- Sits between a robot's round tool adapter and the carrier of a vacuum gripper, so that the gripper comes off quickly and returns to the same place.
- Datum: the flange's axis, with x along the gripper.
- Above: a ring of 184 mm outside and 146 mm inside diameter. It has six M8 threads on a 165 mm circle, the first on x, and two 8 mm dowels on that circle at 90° and 270°.
- Below: the flat carrier, touching all over, with M10 threads at x ±116, y ±60 and 8 mm dowels at x ±116, y 0.
- The M10 screws are reached from above, past a square gear case of ±102.5 mm, once the gripper's sheet hood is off.
- Load: 240 kg hanging below, its centre up to 400 mm down, with stops of up to 1 g sideways.
- Its mass counts against the payload.
- 400 a year.

The two bolt patterns don't overlap, so one flat plate joins them. It is 268 × 196 mm and 15 mm thick. That covers the ring and leaves 12.5 mm of metal outside the M10 holes.

The six ring screws go in from below, where the carrier must lie flat, so their holes are countersunk on that side. They stay in place when the gripper comes off. With the hood off and the gripper's air hoses and cable unplugged, only the four M10 screws, in 11 mm holes outside the gear case, are undone. Reamed 8 mm holes for both dowel pairs restore the position.

A 1 g stop square to the line through two opposite M10 screws is the worst, since only the other two, 213 mm apart that way, hold against it. One of them carries 0.59 + 2.35 × 400 / 213 = 5.0 kN, at 48 mm from the ring's screw circle: 240 Nm. Spread at 45° over 96 mm of the plate's width, that is about 67 MPa, a quarter of what 6061-T6 yields at. Aluminium is therefore strong enough and saves payload. The middle is open at 144 mm, since nothing bears there.

It is laser-cut from 6061 plate and drilled in a jig.

CAD program (CadQuery, mm):

```python
"""Adapter foot."""

import cadquery as cq

CLEARANCE = {3: 3.4, 4: 4.5, 5: 5.5, 6: 6.6, 8: 9, 10: 11, 12: 13.5, 16: 17.5, 20: 22, 24: 25}
CUP_BORE = 146
CUP_PCD = 165
CUP_FOOT, CUP_FOOT_T, CUP_FOOT_BOLT = (268, 196), 15, (116, 60)  # the vacuum unit comes off whole, by four screws beside the wrist

foot = (
    cq.Workplane("XY")
    .box(*CUP_FOOT, CUP_FOOT_T, centered=(True, True, False))
    .edges("|Z")
    .fillet(15)
    .faces(">Z")
    .workplane(origin=(0, 0, 0))
    .hole(CUP_BORE - 2)
)

# cup screws, countersunk from below
foot = (
    foot.faces("<Z")
    .workplane(origin=(0, 0, 0))
    .polarArray(CUP_PCD / 2, 0, 360, 6)
    .cskHole(CLEARANCE[8], 18.4, 90)
)

# cup dowels, unit dowels and unit screws
result = (
    foot.faces(">Z")
    .workplane(origin=(0, 0, 0), tag="top")
    .polarArray(CUP_PCD / 2, 90, 360, 2)
    .hole(8)
    .workplaneFromTagged("top")
    .polarArray(CUP_FOOT_BOLT[0], 0, 360, 2)
    .hole(8)
    .workplaneFromTagged("top")
    .rect(2 * CUP_FOOT_BOLT[0], 2 * CUP_FOOT_BOLT[1], forConstruction=True)
    .vertices()
    .hole(CLEARANCE[10])
) if False else (
    foot.faces(">Z")
    .workplane(origin=(0, 0, 0))
    .pushPoints([(0, CUP_PCD / 2), (0, -CUP_PCD / 2), (CUP_FOOT_BOLT[0], 0), (-CUP_FOOT_BOLT[0], 0)])
    .hole(8)
    .faces(">Z")
    .workplane(origin=(0, 0, 0))
    .rect(2 * CUP_FOOT_BOLT[0], 2 * CUP_FOOT_BOLT[1], forConstruction=True)
    .vertices()
    .hole(CLEARANCE[10])
)
```
